A palletizing robot turns slightly more than 360°. A loose steel block lets it: the turning column pushes the block along this curved guide until it meets a buffer at either end. Design the guide.

Angles and radii from the robot's turning axis, heights from the guide's underside (mm):

- Fixed to two cast posts by four M16 at radius 408, at ±15° and ±22°.
- The block's foot is 43 wide, 19.5 high and 110 long, runs at mean radius 494.5 and has its sole at 10. Its neck is 27 wide and ends 42 above the sole, where the block widens.
- The column pushes the block 117 above its sole; the buffer resists with 125 kN at 25 above it. The block must not tip out.
- An end stop closes each end, at ±27°: two M16 at height 35, 75 apart. Its Ø40 buffer stands 60 into the guide.
- A cable shelf stands on top on two M6, radius 425, ±8°.
- Outdoor-grade corrosion protection is not needed, but halls are hosed down. 400 a year.

The push and the buffer act 92 mm apart, so 125 kN tips the block with 11.5 kN m. Something must hold its foot down. A T-slot does this: 44 mm wide and 20 mm high below, 28 mm at the neck, with 0.5 mm of play on each side. The lips over the foot are 20.8 mm thick.

S355 plate 50.8 mm thick gives the slot's depth plus a 10 mm floor. A curved undercut slot has to be milled.

The guide spans radius 385 to 550. The wide inner side carries the four M16, whose heads are sunk below the top. The outer wall is 33.5 mm thick, and 30.5 mm at each end, where it takes one of the end stop's threads.

Near both ends the slot opens to a bay 50 mm wide and 64 mm long, so the Ø40 buffer stands free of the lips. Paint protects the guide, but the block rubs it off in the slot. The end stops close both ends, so without a drain hose water would stand there on bare steel. A Ø10 hole through the 10 mm floor of each bay, at radius 494.5 and ±24°, lets it out, and the bare track can dry. Each bay has its own, because the block nearly fills the slot between them.

CAD program (FreeCAD, mm):

```python
"""Stop channel. Curved T-slot whose lips keep the loose block from tipping. Z is the robot's turning axis; z = 0 lies 390 below the guide's underside."""

import math
import FreeCAD as App
import Part
from FreeCAD import Vector

EDGE_BREAK = 0.3
PITCH = {3: 0.5, 4: 0.7, 5: 0.8, 6: 1, 8: 1.25, 10: 1.5, 12: 1.75, 16: 2, 20: 2.5, 24: 3}
CLEAR = {3: 3.4, 4: 4.5, 5: 5.5, 6: 6.6, 8: 9, 10: 11, 12: 13.5, 16: 17.5, 20: 22, 24: 25}
SPOT = {5: 10, 6: 11, 8: 15, 10: 18, 12: 20, 16: 26, 20: 33, 24: 50}
Z = Vector(0, 0, 1)
POST_TOP = 390
CHANNEL_R, CHANNEL_ANGLE, CHANNEL_T = (385, 550), 27, 50.8
TRACK_R = 494.5
TRACK_W = 44
TRACK_H = 20
TRACK_NECK = 28
TRACK_FLOOR = 10
CRASH_BUFFER, CRASH_POCKET = (40, 90, 10, 18), (50, 30)  # diameter, length, thread, stud; its pocket in the end stop
SHELF_SCREW_R = 425
SPACER_ANGLES = (-8, 8)


def polar(r, angle, z=0):
    return Vector(r * math.cos(math.radians(angle)), r * math.sin(math.radians(angle)), z)


def drilled(spots, direction, d, depth):
    return [Part.makeCylinder(d / 2, depth, spot, direction) for spot in spots]


def tapped(spots, direction, size, thread):
    pitch = PITCH[size]
    d = round(size - pitch + 0.01, 1)
    return drilled(spots, direction, size, thread) + drilled(spots, direction, d, thread + 3 * pitch)


def counterbored(spots, size, depth, above):
    """Screw holes whose heads bear on the spots' plane; the counterbore starts so far above it."""
    return drilled(spots, Z, SPOT[size], above) + drilled(spots, -Z, CLEAR[size], depth)


def sector(r0, r1, a0, a1, z, height):
    middle = (a0 + a1) / 2
    inner = Part.Arc(polar(r0, a0, z), polar(r0, middle, z), polar(r0, a1, z))
    outer = Part.Arc(polar(r1, a0, z), polar(r1, middle, z), polar(r1, a1, z))
    start = Part.LineSegment(polar(r0, a0, z), polar(r1, a0, z))
    end = Part.LineSegment(polar(r0, a1, z), polar(r1, a1, z))
    wire = Part.Wire([edge.toShape() for edge in (inner, end, outer, start)])
    return Part.Face(wire).extrude(Z * height)


TRACK_Z = POST_TOP + TRACK_FLOOR
CHANNEL_SCREWS = [polar(408, a, POST_TOP + 32) for a in (-22, -15, 15, 22)]
CHANNEL_DRAINS, CHANNEL_DRAIN_D = [polar(TRACK_R, a, TRACK_Z) for a in (-24, 24)], 10  # let hose water out through the floor of each bay
SPACER_SPOTS = [polar(SHELF_SCREW_R, a, POST_TOP + CHANNEL_T) for a in SPACER_ANGLES]
END_STOP_Z, END_STOP_SCREWS = TRACK_Z + CRASH_POCKET[0] / 2, (-75 / 2, 75 / 2)

channel_holes = counterbored(CHANNEL_SCREWS, 16, 32, CHANNEL_T - 32)
for hand in (1, -1):
    spots = [polar(TRACK_R + offset, hand * CHANNEL_ANGLE, END_STOP_Z) for offset in END_STOP_SCREWS]
    channel_holes += tapped(spots, polar(-1, hand * (CHANNEL_ANGLE + 90)), 16, 33)
channel_holes += tapped(SPACER_SPOTS, -Z, 6, 13)
channel_holes += drilled(CHANNEL_DRAINS, -Z, CHANNEL_DRAIN_D, TRACK_FLOOR)


def buffer_bay(hand):
    """Room for a buffer at either end of the track."""
    r, free = CRASH_POCKET[0] / 2, CRASH_BUFFER[1] - CRASH_POCKET[1] + 4
    y0, y1 = sorted((-hand * free, hand * 20))
    bay = Part.makeBox(2 * r, y1 - y0, CHANNEL_T, Vector(TRACK_R - r, y0, TRACK_Z))
    bay = bay.makeFillet(10, [e for e in bay.Edges if e.BoundBox.ZLength > 1])
    return bay.rotated(Vector(0, 0, 0), Z, hand * CHANNEL_ANGLE)


def track(width, span, height):
    return sector(TRACK_R - width / 2, TRACK_R + width / 2, -span, span, TRACK_Z, height)


channel = sector(*CHANNEL_R, -CHANNEL_ANGLE, CHANNEL_ANGLE, POST_TOP, CHANNEL_T)
channel = channel.makeChamfer(EDGE_BREAK, [e for e in channel.Edges if e.BoundBox.ZLength < 1])
for width, high in ((TRACK_W, TRACK_H), (TRACK_NECK, CHANNEL_T)):
    channel = channel.cut(track(width, CHANNEL_ANGLE + 2, high)).removeSplitter()
for hand in (-1, 1):
    channel = channel.cut(buffer_bay(hand)).removeSplitter()
channel = channel.cut(channel_holes)

result = channel.removeSplitter()
Part.show(result)
```
